Job: a guard over the flight controller of a small quadcopter, so that loose wires and crash debris don't reach its components.

Origin at the controller's centre, x to the tail, z = 0 on top of its three rubber grommets. These are 5 mm across and stand at (0, ±18) and (18, 0) mm. M2 screws come up through them, end at z = 3.5 and take lock nuts, 4 mm across flats and 2.2 mm high, above the guard. The pattern has a fourth place at (-18, 0), at present without a screw.

The board is 31 mm square, turned by 45 degrees, with its top at z = -2.8. Motor leads are soldered in 1 mm holes along its edges, 14.1 mm from the centre, and should stay in sight. Above, a receiver hangs down to z = 2 near x = 12.

It bears only the nuts' clamping and a 0.7 g buzzer glued to its edge. Make 200 a year, as light as is sensible.

With so little load, the screws decide the thickness: at 1 mm they still come through the lock nuts by 0.3 mm. That also leaves about 1 mm under the receiver. I use 7075-T6, which stays stiff at that thickness, routed and anodised.

The plate is a 26 mm square, turned by 45 degrees like the board. Its edges lie 13 mm from the centre, so the motor holes, which begin at 13.6 mm, stay in view. Round eyes of 2.2 mm radius at the four corners surround the screw holes and give the nuts a seat. The front eye has its hole too, ready for a fourth screw.

The plate is closed apart from the four 2.2 mm screw holes, and weighs about 2 g. Four windows with a cross of bars between them would save 0.7 g, but the two larger ones would let through debris up to 8.9 mm across, and a loose wire could pass through any of them. The front hole lies open until it has its screw, but over the board's own 3 mm mounting hole and not over components.

One of the receiver's wires crosses under the plate and at present rises about 0.2 mm above its underside. I ask the wiring's designer to lay it 0.3 mm lower, for which the 2.8 mm gap over the board has room.

The model, in CadQuery:

```python
"""Controller guard."""

from math import sqrt
import cadquery as cq

M2_CLEAR = 2.2
EYE_R = 3
FC_PITCH = 25.5
FC_TURN = 45
FC_REACH = FC_PITCH / sqrt(2)
FC_POSTS = [(0, -FC_REACH), (FC_REACH, 0), (0, FC_REACH)]
GUARD_T = 1
GUARD_SIZE = 26
GUARD_EYE = 2.2


eyes = [*FC_POSTS, (-FC_REACH, 0)]
lugs = cq.Workplane("XY").pushPoints(eyes).circle(GUARD_EYE).extrude(GUARD_T)
plate = (
    cq.Workplane("XY")
    .box(GUARD_SIZE, GUARD_SIZE, GUARD_T, centered=(True, True, False))
    .rotate((0, 0, 0), (0, 0, 1), FC_TURN)
    .union(lugs)
    .edges("|Z")
    .fillet(EYE_R)
)
# The only openings, so that wires and debris stay out
plate = (
    plate.faces(">Z")
    .workplane(origin=(0, 0, 0))
    .pushPoints(eyes)
    .hole(M2_CLEAR)
)

result = plate
```
